- Seals a moulded cover against the back of a robot's wrist, to keep coolant splash and chips off a belt and a motor.
- Datum: the wrist's last axis on the flat back face; y to the left, z up, in mm.
- Both faces have the same outline: y from -43 to 43, z from -78 to 44, corners of radius 9. The cover's rim is 2.5 wide.
- Screws of 2.9 mm pass at (±28, 38.5) and (±38, -47.5), each into a post of the cover about 6.2 across.
- The closed gap is 1 mm. The cover is plastic, and its screws are only nipped up.
- A motor plate lies on the same face, from y = -33 to 23 and z = -72 to 29, with a tab out to y = 32 near z = -6. It slides 1.5 up and down.
- The cover comes off for belt work, and the seal should stay on the wrist.
- 1,500 a year.

Screws that are only nipped up can't squeeze solid rubber along a 400 mm rim, so the seal is soft closed-cell sponge. At 1.5 mm thick it is squeezed by a third in the 1 mm gap. Its adhesive back keeps it on the wrist when the cover comes off.

The band is 3.5 mm wide. That covers the 2.5 mm rim with 1 mm over for misplacing, and still leaves 1 mm to the motor plate at the bottom of its slide.

Round each screw the band widens to a disc of 9.6 mm, so the whole post lands on foam and coolant can't creep along the screw. At the lower right screw the disc ends 0.2 mm from the motor plate, so it can't be any larger. The holes are 3.4 mm, which lets the screws pass without dragging the foam.

A steel-rule die cuts outline and holes in one stroke.

The part in OpenSCAD (millimetres):

```openscad
// Wrist gasket, drawn flat: x is the brief's y and y its z. The cover's side is at z = 0, the wrist's at z = 1.5.

$fn = 96;
eps = 0.01;

GASKET_T = 1.5;
WRIST_HALF = 43;
WRIST_TOP = 44;
WRIST_BOTTOM = -78;

CLEAR = 3.4;  // M3

WRIST_COVER_SCREWS = [for (p = [[28, 38.5], [38, -47.5]], side = [-1, 1]) [side * p[0], p[1]]];


module oblong(u0, u1, v0, v1, r) {
    translate([u0 + r, v0 + r])
        offset(r = r)
            square([u1 - u0 - 2 * r, v1 - v0 - 2 * r]);
}

// The wrist seen from the front.
module wrist_section(inset = 0) {
    oblong(inset - WRIST_HALF, WRIST_HALF - inset, WRIST_BOTTOM + inset, WRIST_TOP - inset, 9 - inset);
}

// A sheet's outline less its holes.
module flat(points, d) {
    difference() {
        children();
        for (p = points)
            translate(p) circle(d = d);
    }
}

// A band between two outlines, widened round its screws.
module rim_gasket(screws) {
    flat(screws, CLEAR)
        difference() {
            children(0);
            flat(screws, 9.6) children(1);
        }
}

linear_extrude(GASKET_T)
    rim_gasket(WRIST_COVER_SCREWS) {
        wrist_section();
        wrist_section(3.5);
    }
```
